Outer tube of a small friction strut that holds the flap of a snow chute wherever a finger sets it.

- It swings by about 9° on a 1.5 mm cross pin, in a slot 4.3 mm wide that is open below and has its back wall 3 mm from the pin. The tube leans away from that wall, by 6° to 15° from upright.
- Distances run from that pin: with the flap down, the rod's far joint is 53.8 mm away; with the flap up, 77.4 mm.
- The rod is 1.5 mm thick. Its piston is 6.2 mm long and carries an O-ring of 1.5 × 1 mm, whose rub in the tube gives the hold.
- A ring 2.5 mm long is fixed inside the tube at each end of the piston's travel, as a stop.
- It should look like a black hydraulic cylinder. Wet snow.
- 20 a year.

The O-ring sets the bore. On a 1.5 mm rod, a bore of 3.2 mm leaves 0.85 mm for the 1 mm cord, a squeeze of 15%: enough rub to hold a light flap. A drawn tube of 4 × 0.4 mm has that bore as it comes, and fits the 4.3 mm slot with 0.15 mm a side.

So the part is sawn from 6061 tube, cross-drilled 1.6 mm for the pin and anodised black, which gives the cylinder look.

Length follows from the travel: 23.6 mm of stroke, 6.2 mm of piston and two 2.5 mm stops take 34.8 mm. The tube is 45 mm long, 42.5 mm of it beyond the pin, which keeps the lower stop clear of the pin and leaves 11 mm to the rod's joint when the flap is down. The 2.5 mm heel behind the pin turns toward the slot's back wall: at 15° its corner reaches 2.5 × sin 15° + 2 × cos 15° = 2.6 mm from the pin, which clears the wall by 0.4 mm.

The model, in build123d:

```python
"""Flap ram barrel. Swings on a pin along x. The flap is set by hand, and the piston's O-ring holds it in this barrel."""

from build123d import *

FLAP_RAM_BARREL = (4, 0.4, 45)
FLAP_RAM_HEEL = 2.5
FLAP_RAM_PIN = (1.5, 8)
X = Vector(1, 0, 0)
CUT = Mode.SUBTRACT
BELOW = (Align.CENTER, Align.CENTER, Align.MAX)


def facing(point, way, across=None):
    """A place at point whose z looks along way."""
    return Location(Plane(Vector(point), x_dir=across, z_dir=way))


def drill(d, depth, *places):
    with Locations(*places):
        Cylinder(d / 2, depth, align=BELOW, mode=CUT)


d, wall, long = FLAP_RAM_BARREL
with BuildPart() as part:
    with BuildSketch(Plane.XY.offset(-FLAP_RAM_HEEL)):
        Circle(d / 2)
        Circle(d / 2 - wall, mode=CUT)
    extrude(amount=long)
    drill(FLAP_RAM_PIN[0] + 0.1, d, facing((d / 2, 0, 0), X))

result = part.part
```
